Each of the two toothed pulleys in a robot's elbow drive has a guide flange on one side only, and this rim closes the other side so that the belt cannot walk off. It lies against the pulley's end face, which is 30.7 mm across and stands 0.2 mm beyond the shaft, and one M4 button-head screw in the shaft's end clamps rim and pulley together. The belt's back runs at a radius of 17.05 mm, the keyway in the pulley opens to 7.3 mm from the axis, and at two per robot 3,000 rims are needed a year.

A separate rim lets the pulley's teeth be milled straight out through its open end, and lets the belt slip on sideways. It needs no more than a flat disc with a hole, so it is laser cut from stainless sheet, which needs no plating, and tumbled to take off edges that would cut the belt.

The disc is 36.3 mm across. Its edge stands 18.15 − 17.05 = 1.1 mm above the belt's back, enough to hold the belt in.

The rim also serves as the screw's washer. It is 2 mm thick and has a 4.2 mm hole, which keeps it nearly central on the M4 screw. Because the pulley stands 0.2 mm proud of the shaft, the rim presses on the pulley and not on the shaft's end. It also covers the keyway, so the key cannot creep out.

The model, in build123d:

```python
"""Elbow pulley rim."""

import math
from collections import namedtuple
from build123d import *

X, Y, Z = Vector(1, 0, 0), Vector(0, 1, 0), Vector(0, 0, 1)


def tan(degrees):
    return math.tan(math.radians(degrees))


def outline(corners):
    """A face through corners (u, v) or (u, v, radius)."""
    face = Face(Wire.make_polygon([c[:2] for c in corners]))
    for u, v, radius in (c for c in corners if len(c) > 2 and c[2] > 0):
        face = face.fillet_2d(radius, [face.vertices().sort_by_distance((u, v, 0))[0]])
    return face


def turned(profile, at=(0, 0, 0), way=Z):
    """A profile of (radius, height) revolved about way."""
    return Plane(at, z_dir=way) * Solid.revolve(Plane.XZ * outline(profile), 360, Axis.Z)


THREAD = {3: 0.5, 4: 0.7, 5: 0.8, 6: 1, 8: 1.25, 10: 1.5, 12: 1.5}
LEAD = 0.5  # lead-in chamfer of every seat and spigot


def frame(at, way):
    return Plane(at, x_dir=Y if abs(way.X) > 0.9 else X, z_dir=way)


def disc(d, u=0, v=0):
    return Face(Wire.make_circle(d / 2, Plane((u, v, 0))))


def pilot_drill(cut):
    """Size and full depth of the drill that goes before a tap or reamer."""
    if cut.kind == "tap":
        return cut.d - THREAD[cut.d], cut.depth + 3 * THREAD[cut.d]
    return (round(cut.d - 0.2, 1), cut.depth + 1) if cut.kind == "ream" else (cut.d, cut.depth)


def room_of(cut):
    if cut.kind in ("pocket", "face"):
        return [Solid.extrude(cut.at, cut.way * (cut.depth + (cut.kind == "face")))]
    r = cut.d / 2
    profile = [(0, 0), *([(r + LEAD, 0), (r, -LEAD)] if cut.kind == "seat" else [(r, 0)]), (r, -cut.depth)]
    if cut.through or cut.kind in ("bore", "seat", "spot"):
        profile.append((0, -cut.depth))
    else:
        d, depth = pilot_drill(cut)
        profile += [(d / 2, -cut.depth), (d / 2, -depth)] * (cut.kind != "drill") + [(0, -depth - d / 2 * tan(20))]
    tool = turned(profile)
    return [frame(p, cut.way).location * tool for p in cut.at]


def machine(cuts):
    """Takes the listed faces, pockets, bores and holes out of the piece being built."""
    for cut in cuts:
        add(room_of(cut), mode=Mode.SUBTRACT, clean=False)


Motor = namedtuple("Motor", "name label side pilot pcd screw plate stator brake brake_d cap cap_d shaft collar shoulder tip end_screw bore leads grams")
MOTOR_400 = Motor("Motor 400", "400 W 1.27 Nm", 60, 50, 70, 4, 8, 64, 26, 50, 14, 44, 11, 15, 21.5, 36, 4, 0, None, 1400)
Reducer = namedtuple("Reducer", "name label ratio d pilot nose flange tail spigot spigot_high pcd screw screws start out out_pcd out_screw out_screws out_depth pin rollers race cup shaft hub centre grams")
REDUCER_3 = Reducer("Reducer 3", "size 25", 80, 107, 86, 36, 10, 0, 67, 2, 96, 5, 8, 0, 58, 39, 6, 8, 12, 5, 58, 17, 62, 12, 14, 18, 1500)
Bearing = namedtuple("Bearing", "name bought bore d wide")
BEARING_6902 = Bearing("Bearing 6902", "ball bearing 6902-2RS C3 15x28x7", 15, 28, 7)
BEARING_6900 = Bearing("Bearing 6900", "ball bearing 6900-2RS 10x22x6", 10, 22, 6)
Seal = namedtuple("Seal", "name bore d wide")
SEAL_3 = Seal("Elbow shaft seal", 15, 21, 3)
Stage = namedtuple("Stage", "axis reducer motor teeth belt wide disc plate clamps screw clamp tab jack anchor key inner outer seal rim collar spring", defaults=(None,) * 8)
STAGE_3 = Stage(3, REDUCER_3, MOTOR_400, 20, 460, 12, 2, ((-31, 45), (-31, 50)), [(-22, 42), (39, -15)], 4, 16, 54, 20, 8, 12, BEARING_6900, BEARING_6902, SEAL_3, 4, 0.8, 1)
BELT_PITCH = 5


def pulley_r(stage):
    return round(stage.teeth * BELT_PITCH / math.tau - 0.57, 2)


Sheet = namedtuple("Sheet", "flat thick cuts", defaults=((),))


def pierced(face, *holes):
    """holes: faces, or (d, places)."""
    return face.cut(*(f for h in holes for f in ([h] if isinstance(h, Face) else [disc(h[0], *p) for p in h[1]]))).faces()[0]


def pulley_rim(stage):
    return Sheet(pierced(disc(2 * pulley_r(stage) + 5.6), (stage.motor.end_screw + 0.2, [(0, 0)])), stage.disc)


def sheet_piece(sheet, *lips):
    with BuildPart() as piece:
        extrude(sheet.flat, sheet.thick, dir=Z)
        if lips:
            add(lips)
        machine(sheet.cuts)
    return piece.part


result = sheet_piece(pulley_rim(STAGE_3))
```
